Dust on a code disc spoils an encoder's signal. This part closes the space round the disc, carries the circuit board above it and aims the light source. Heights are from the housing's deck; 30,000 a year.

- Deck: 51.4 mm across, with a shoulder 1 mm lower that reaches out to 54 mm.
- Disc: 39 mm across, its top at 1.7 mm, turning at up to 5000 rpm.
- Board: 54 mm round, underside at 8.5 mm. Four M2 screws at (±21.5, ±10) mm pass through it into the deck.
- Light source, soldered under the board at (0, -17): a can 4.7 mm across and 6 mm long, with a 5.4 mm flange in the first 0.8 mm.
- A socket 13.1 x 2.2 mm hangs 4.4 mm below the board at y = -22.5.
- Electronics may reach 125 °C.

Wall, spacer and lamp holder all sit between the same two faces, so one moulding can replace three parts. Glass-filled PBT keeps its shape when warm and insulates the board.

The wall is about 1.2 mm thick and rises 8.5 mm above the deck. A skirt reaches 0.8 mm below the deck's surface and fits round it with 0.1 mm on each side. This centres the ring and gives dust a corner to turn.

Four hollow bosses take the screws' clamping force, so the thin wall does not. They stand more than 1.5 mm outside the disc.

A 1.4 mm shelf under the board carries a boss with a 4.8 mm hole, which holds the can upright over the track. The boss ends 2.3 mm above the disc. An opening in the shelf clears the socket by 0.4 mm all round.

The mould parts at the face under the board, and wall and bosses taper from there.

The part in CadQuery (millimetres):

```python
"""Dust ring. Closes the room round the disc, carries the main board and holds the emitter over the track. Its skirt fits the deck's pilot."""

import cadquery as cq

HOUSING_D = 54
HOUSING_STEP = 1
TRACK_R = 17
HEADER_Y = -22.5
BOARD_SOCKET = (13.1, 2.2, 4.4)
DUST_H = 8.5
DUST_WALL = 1.2
DUST_BOSS_D = 4.6
DUST_SCREW = (21.5, 10)
LED_BOSS = (7.2, 4.5)
LED_CAN = (4.7, 6)
LED_FLANGE = (5.4, 0.8)
DUST_POINTS = [(i * DUST_SCREW[0], j * DUST_SCREW[1]) for i, j in ((1, 1), (-1, 1), (-1, -1), (1, -1))]


def cones(points, bottom_r, top_r, height, z=0):
    """Upright cones at the points, standing on level z."""
    cone = cq.Solid.makeCone(bottom_r, top_r, height)
    return cq.Workplane("XY", origin=(0, 0, z)).pushPoints(points).eachpoint(lambda loc: cone.moved(loc))


outside, shelf, skirt = HOUSING_D / 2, 1.4, 0.2 - HOUSING_STEP

ring = (
    cq.Workplane("XZ")
    .polyline([
        (outside - DUST_WALL, skirt),
        (outside - 0.15, skirt),
        (outside, DUST_H),
        (outside - DUST_WALL - 0.15, DUST_H),
    ])
    .close()
    .revolve(360, (0, 0, 0), (0, 1, 0))
)
bosses = cones(DUST_POINTS, DUST_BOSS_D / 2, DUST_BOSS_D / 2 + 0.15, DUST_H)

shelf_plane = cq.Workplane("XY", origin=(0, 0, DUST_H - shelf))
board_shelf = (
    shelf_plane.center(0, 5 - TRACK_R - outside / 2)
    .rect(19, outside)
    .extrude(shelf)
    .edges("|Z")
    .fillet(2)
    .intersect(
        cq.Workplane("XY", origin=(0, 0, DUST_H - shelf)).circle(outside - DUST_WALL / 2).extrude(shelf)
    )
)
socket = (
    cq.Workplane("XY", origin=(0, HEADER_Y, DUST_H - shelf))
    .rect(BOARD_SOCKET[0] + 0.8, BOARD_SOCKET[1] + 0.8)
    .extrude(shelf)
    .edges("|Z")
    .fillet(0.5)
)
led_boss = cones([(0, -TRACK_R)], LED_BOSS[0] / 2 - 0.2, LED_BOSS[0] / 2, LED_BOSS[1], DUST_H - LED_BOSS[1])

result = (
    ring.union(bosses)
    .union(board_shelf.cut(socket))
    .union(led_boss)
    .copyWorkplane(cq.Workplane("XY", origin=(0, 0, DUST_H)))
    .pushPoints([(0, -TRACK_R)])
    .cboreHole(LED_CAN[0] + 0.1, LED_FLANGE[0] + 0.2, LED_FLANGE[1])
    .cut(cones(DUST_POINTS, 2.2 / 2, 2.4 / 2, DUST_H))
)
```
